An injection port is screwed into a bar from below. Wanted is the piece that closes it from above and guides the sampling needle in.

- The bar is 11 mm thick and threaded right through, M8 x 0.75. The port's body fills the lower 6 mm of the thread.
- A PTFE liner, 4 mm outside and 3 inside, stands in the port. Its end is 4.5 mm below the bar's top. It must be pressed down, because it holds the needle's seal in place.
- The needle is 1 mm across at its tip and 2.5 above. It comes down vertically and may be up to 2 mm off centre.
- Air must escape past the needle.
- The needle rises to 38 mm above the bar.
- A stalled drive may press the needle on the piece with 86 N.
- It meets organic solvents and dilute acids, and is taken off when the seal is changed.
- 150 a year.

Everything here is round and wet, so the cap is turned from 316 stainless bar.

Its spigot must press the liner and nothing else. It is 4.8 mm long while the liner's end lies 4.5 mm deep, so the head is still 0.3 mm above the bar when the spigot meets the liner. From there the tightening force reaches the liner and, through it, the seal, until the PTFE has given 0.3 mm and the head lands on the bar. That takes about 30 N: 1.2% of the liner's 25.5 mm, at 500 MPa on 5.5 mm². The spigot then still ends 0.2 mm above the port's body. It has a relief under the head and a lead-in at its end.

The bore is 3 mm, the same as the liner's, so there is no step to catch the needle. Round the 2.5 mm needle it leaves 0.25 mm all round for air. At the top a 90 degree funnel opens to 6 mm, which catches the tip up to 2.5 mm off centre.

The head is 11 mm across and 5 high, with a bevelled edge. It is round, to be tightened by hand. Only 3.5 mm of its rim is straight, and if that were smooth, wet fingers or gloves would slip on it. So the rim has a straight knurl of 0.8 mm pitch: 43 grooves, 0.35 mm deep. They are cut into the 11 mm, so the head gets no wider.

The model, in build123d:

```python
"""Port cap, drawn upside down: z = 0 is the underside of its head, and the spigot points to +z."""

from build123d import *

SLEEVE_D = 2.5
NEEDLE_WAY = SLEEVE_D + 0.5  # bore for the needle, which is SLEEVE_D across above its tip
BAR_T = 11
PORT_D = 11
PORT_SPIGOT = 6
PORT_CAP_H = 5
PORT_FUNNEL = 6
KNURL_COUNT = 43  # grooves round the head, at a pitch of 0.8
KNURL_SIDE = 0.5  # flank of a 90 degree groove, which makes it 0.35 deep
CAP_SPIGOT = BAR_T - PORT_SPIGOT - 0.2
Z = Vector(0, 0, 1)
DOWN = (Align.CENTER, Align.CENTER, Align.MAX)
CUT = Mode.SUBTRACT


def on(point, out, x=None):
    """A place on a face, with z along the face's outward normal."""
    return Location(Plane(origin=point, z_dir=out, x_dir=x) if x else Plane(origin=point, z_dir=out))


def drill(points, out, d, depth, mouth=0):
    """Holes into the face whose normal is out; mouth is the diameter of a 90 degree countersink or lead-in."""
    with Locations(*[on(p, out) for p in points]):
        Cylinder(d / 2, depth, align=DOWN, mode=CUT)
        if mouth:
            Cone(d / 2, mouth / 2, (mouth - d) / 2, align=DOWN, mode=CUT)


def turned(*profile, mode=Mode.ADD):
    """Revolves a closed profile of (diameter, z) about the z axis."""
    with BuildSketch(Plane.XZ) as section:
        Polygon(*[(d / 2, z) for d, z in profile], align=None)
    revolve(section.sketch, Axis.Z, mode=mode)


def spigot(length):
    """An M8 x 0.75 spigot on z = 0, with its relief and lead-in."""
    return [(6.8, 0), (6.8, 1.5), (8, 1.5), (8, length - 0.6), (6.8, length)]


with BuildPart() as part:
    turned((0, -PORT_CAP_H), (PORT_D - 3, -PORT_CAP_H), (PORT_D, 1.5 - PORT_CAP_H), (PORT_D, 0), *spigot(CAP_SPIGOT), (0, CAP_SPIGOT))
    drill([(0, 0, -PORT_CAP_H)], -Z, NEEDLE_WAY, PORT_CAP_H + CAP_SPIGOT, PORT_FUNNEL)
    with BuildSketch(Plane.XY) as knurl:  # squares on edge, half of each in the rim
        with PolarLocations(PORT_D / 2, KNURL_COUNT):
            Rectangle(KNURL_SIDE, KNURL_SIDE, rotation=45)
    extrude(knurl.sketch, amount=-PORT_CAP_H, mode=CUT)

result = part.part
```
